This piece closes one end of a worm drive's barrel, catches the worm's thrust and carries the hydraulic motor.

- Datum: the barrel's end face, z = 0, outward positive.
- Barrel: 85 bore; eight M12 threads on a 106 circle, at ±21° and ±44° from horizontal on both sides.
- Bearing: its outer ring, through a shim of 72 × 84.94, bears at z = -23 with 277 kN outward.
- Worm: 40 mm land through to z = 12, end at z = 15. A 40 × 62 × 8 shaft seal runs on the land.
- Motor: SAE A flange at z = 28, pilot 82.55 and 6 long, two M12 screws 106.4 apart on the horizontal; 300 Nm.
- Grease arrives through the barrel's wall on the horizontal, at z = -19, and must reach the bearing.
- Water must stay out at both joints.
- 1,500 a year, outdoors.

The thrust sets the spigot. It is 84.94 across and 23 long, with a 72 bore at its tip. That ring has 1,595 mm², so 277 kN makes 174 MPa. Ductile iron yields at about 280, and it casts close to shape. Sand casting gives the flange with 1.5° of draft; the working faces are turned.

Inside, the spigot narrows to 66 at its foot, which leaves metal under the O-ring groove. The groove squeezes a 2 mm cord by 20%.

The eight M12 screws take 35 kN each. Their heads are sunk 13 mm in the 28 mm flange, below the motor's face.

The shaft seal has a 62 seat, 8 deep, on the barrel side. The motor's recess is 8 deep for a 6 mm pilot, so 2 mm is left for an O-ring of 2.5. Between the two seats stands a 12 mm web with a 44 hole. A 4 mm cross hole at z = -19 lets the grease in.

CAD program (FreeCAD, mm):

```python
"""Motor adapter."""

from math import cos, radians, sin, tan

import FreeCAD as App
import Part
from FreeCAD import Vector

DRAFT = 1.5
BLOCK_D = 130
FLATS = 100
LEAD_IN = 0.8
SUNK = {6: (6.6, 13, 7), 8: (9, 15, 12), 10: (11, 20, 11), 12: (13.5, 19, 13)}  # hole, counterbore, its depth
CUP_D = 85
SPIGOT_L = 23
SPIGOT_BORE = 72
SPIGOT_FOOT = 66
CAP_T = 28
CAP_PCD, CAP_SCREW_AT = 106, [side + a for side in (0, 180) for a in (-44, -21, 21, 44)]
SPIGOT_D = CUP_D - 0.06
SHAFT_HOLE = 44
SHAFT_SEAL_D = 62
SHAFT_SEAL_W = 8
SEAL_SEAT = [(SHAFT_SEAL_D / 2 + LEAD_IN, 0), (SHAFT_SEAL_D / 2, 2 * LEAD_IN), (SHAFT_SEAL_D / 2, SHAFT_SEAL_W)]
GLAND_H = 1.6
GLAND_W = 3
GLAND_Z = -3
GLAND_D = CUP_D - 2 * GLAND_H
GREASE_Z = -19  # where the barrel's duct meets the spigot
PILOT_D, PILOT_DEPTH, MOTOR_PCD, MOTOR_SCREW_AT = 82.55, 8, 106.4, (0, 180)  # SAE A, two bolts
DUCT_D = 4

DOWN = Vector(0, 0, -1)


def polar(r, angle):
    return r * cos(radians(angle)), r * sin(radians(angle))


def circle_of(pcd, angles, z):
    """Places on a bolt circle."""
    return [Vector(*polar(pcd / 2, a), z) for a in angles]


def turned(*section):
    """A section of (radius, z) corners, revolved about z."""
    corners = [Vector(r, 0, z) for r, z in section]
    face = Part.Face(Part.makePolygon(corners + corners[:1]))
    return face.revolve(Vector(0, 0, 0), Vector(0, 0, 1), 360)


def band(bore, outside, z0, z1):
    return turned((bore / 2, z0), (outside / 2, z0), (outside / 2, z1), (bore / 2, z1))


def counterbored(place, hole, bore, depth, through):
    """A counterbored hole to cut, downwards from its place."""
    return Part.makeCylinder(hole / 2, through, place, DOWN).fuse(
        Part.makeCylinder(bore / 2, depth, place, DOWN)
    )


def sunk(size, place, through):
    hole, bore, depth = SUNK[size]
    return counterbored(place, hole, bore, depth, through)


def cap_blank():
    """Flange and spigot, before the seats for seal and motor are cut. z = 0 bears on the barrel; the spigot clamps the bearing's outer ring."""
    inset = CAP_T * tan(radians(DRAFT))
    corners = [
        Vector(-BLOCK_D, -FLATS / 2, 0),
        Vector(-BLOCK_D, FLATS / 2, 0),
        Vector(-BLOCK_D, FLATS / 2 - inset, CAP_T),
        Vector(-BLOCK_D, -FLATS / 2 + inset, CAP_T),
    ]
    flats = Part.Face(Part.makePolygon(corners + corners[:1])).extrude(Vector(2 * BLOCK_D, 0, 0))
    cap = Part.makeCone(BLOCK_D / 2, BLOCK_D / 2 - inset, CAP_T).common(flats)
    cap = cap.fuse(
        turned((SPIGOT_BORE / 2, -SPIGOT_L), (SPIGOT_D / 2, -SPIGOT_L), (SPIGOT_D / 2, 0), (SPIGOT_FOOT / 2, 0))
    ).removeSplitter()
    cap = cap.cut(band(GLAND_D, CUP_D, GLAND_Z - GLAND_W / 2, GLAND_Z + GLAND_W / 2))
    cap = cap.cut(Part.makeCylinder(DUCT_D / 2, BLOCK_D, Vector(-BLOCK_D / 2, 0, GREASE_Z), Vector(1, 0, 0)))
    for place in circle_of(CAP_PCD, CAP_SCREW_AT, CAP_T):
        cap = cap.cut(sunk(12, place, CAP_T))
    return cap


adapter = cap_blank()
adapter = adapter.cut(turned((0, 0), *SEAL_SEAT, (0, SHAFT_SEAL_W)))
adapter = adapter.cut(counterbored(Vector(0, 0, CAP_T), SHAFT_HOLE, PILOT_D, PILOT_DEPTH, CAP_T))
for place in circle_of(MOTOR_PCD, MOTOR_SCREW_AT, CAP_T):
    adapter = adapter.cut(Part.makeCylinder(12 / 2, CAP_T, place, DOWN))  # M12

result = adapter.removeSplitter()
Part.show(result)
```
